With this lever a thumb raises and lowers the slide that fills a hand dispenser. In mm, slide at its lowest: x forward from the housing seam, z up from the foot.
- It reaches the slide through a slot 8.5 wide in the housing, whose face is at x 8.5.
- The slide's front is at x 5.6. A 5.1 bore runs back to x −1 at z 43.5. A 2.2 screw comes through it from behind, its point at x 4.9.
- Thumb force: 15 N up or down at x 24.5.
- The slide rises 51. At the top the lever meets a housing bulge, of radius 47 about x −32.8, z 76 as seen from the lever.
- Another lever then swings down to z 67.1 at x 14 and z 65.4 at x 30.
- Below, an opened lever reaches x 10.4, z 41.6 and x 15, z 47.
- 20,000 a year.

The thumb's 15 N acts far in front of a single small screw. Pressed down, the lever tips about its neck's lower edge, 3.5 mm under the screw, which then takes 15 × (24.5 − 5.6) / 3.5 = 81 N. I choose PA6-GF30 for stiffness and thread strength, moulded front to back without side cores.

The neck is 8.1 mm wide and 11.5 mm high, so the slot guides it with 0.2 mm a side. From it a 4.9 mm boss fills the slide's bore and takes 5.7 mm of the screw, point included.

Outside, the lever widens to an 18.8 mm paddle that ends at x 30.5. Its rear face leans forward and clears the bulge by 0.5 mm at the top of the travel. Its underside sweeps up steeply, out of the way of the lever below. Both paddle and neck are cored from behind, which leaves walls of some 1.4 to 3.5 mm round the cores, thinnest above the neck's core, and no openings in front. The paddle's last 8 mm and its foot beside the neck stay solid, up to about 5 mm thick, so shallow sink marks may show there.

CAD program (build123d, mm):

```python
"""Filling lever."""

from math import radians, tan
from build123d import *

LENGTH, WIDTH, FRONT = 200, 33, 8.5
HALF = WIDTH / 2
DRAFT = 0.75
SLOPE = tan(radians(DRAFT))
SLOT_W = 8.5
PILOT_D = 1.8
PADDLE_W = 18.8
LEAF_T = 0.3
BLOCK_X = 5
FILL_SCREW_Z, FILL_BOSS_D, FILL_BOSS_X = 43.5, 5, -0.8
FILL_Z, FILL_TOP, FILL_X = 40, 66, 30.5
FILL_SIDE = [(FRONT + 0.2, FILL_Z), (9.6, FILL_Z + 0.05), (18, FILL_TOP - 6.2), (FILL_X, FILL_TOP - 4.6), (FILL_X, FILL_TOP - 1), (14.3, FILL_TOP), (FRONT + 0.2, 51.5)]
PLATE_X = BLOCK_X + LEAF_T


def across(x):
    """A sketch plane square to x; its axes are y and z."""
    return Plane.YZ.offset(x)


def wedge(width, widest, back, front):
    """A tall prism that gives side faces their draft: it narrows both ways from x = widest."""
    side = [(x, width / 2 - SLOPE * abs(x - widest)) for x in sorted({back, widest, front})]
    with BuildPart() as prism:
        with BuildSketch():
            Polygon(*[(x, -y) for x, y in side], *side[::-1], align=None)
        extrude(amount=1.1 * LENGTH, both=True)
    return prism.part


def creases(body):
    """The edges along which two faces meet at an angle."""
    normals = {}
    for face in body.faces():
        for edge in face.edges().filter_by(lambda e: e.length > 0.01):
            normals.setdefault(edge, []).append(face.normal_at(edge.center()))
    return [edge for edge, pair in normals.items() if pair[0].get_angle(pair[-1]) > 10]


base, neck = FILL_SIDE[-1]
with BuildPart() as lever:
    with BuildSketch(Plane.XZ) as side:
        Polygon(*FILL_SIDE, align=None)
        fillet(side.vertices().sort_by_distance(FILL_SIDE[2])[0], 2.5)
    extrude(amount=PADDLE_W, both=True)
    with BuildSketch() as plan:
        Polygon((FRONT, -PADDLE_W / 2), (FILL_X - 0.2, 0.4 - PADDLE_W / 2), (FILL_X - 0.2, PADDLE_W / 2 - 0.4), (FRONT, PADDLE_W / 2), align=None)
        fillet(plan.vertices().group_by(Axis.X)[-1], 3)
    extrude(amount=FILL_TOP, mode=Mode.INTERSECT)
    fillet([e for e in creases(lever) if e.center().X > 15 or e.center().X > 13 and e.center().Z < neck], 0.7)
    with BuildSketch(across(base)):  # neck and screw boss
        with Locations((0, (FILL_Z + neck) / 2)):
            Rectangle(SLOT_W - 0.4, neck - FILL_Z)
    extrude(amount=PLATE_X + LEAF_T - base, taper=DRAFT)
    with BuildSketch(across(FILL_BOSS_X)):
        with Locations((0, FILL_SCREW_Z)):
            Circle(FILL_BOSS_D / 2 - 0.05)
    extrude(amount=7, taper=-0.5)
    with BuildSketch(across(FRONT - 0.5)):
        with Locations((0, FILL_SCREW_Z)):
            Circle(PILOT_D / 2 - 0.05)
    extrude(amount=-10, taper=-0.5, mode=Mode.SUBTRACT)
    with BuildSketch(Plane.XZ):  # cored from behind
        Polygon((5, neck + 1.2), (12, neck + 1.4), (16, FILL_TOP - 4.2), (22, FILL_TOP - 3.9), (22, FILL_TOP - 2.5), (5, FILL_TOP - 1.6), align=None)
    add(extrude(amount=HALF, both=True, mode=Mode.PRIVATE) & wedge(PADDLE_W - 5, 5, 4, 25), mode=Mode.SUBTRACT)
    with BuildSketch(across(10)):
        with Locations((0, neck - 3)):
            Rectangle(SLOT_W - 4, 3)
    extrude(amount=-5, taper=-DRAFT, mode=Mode.SUBTRACT)

result = lever.part
```
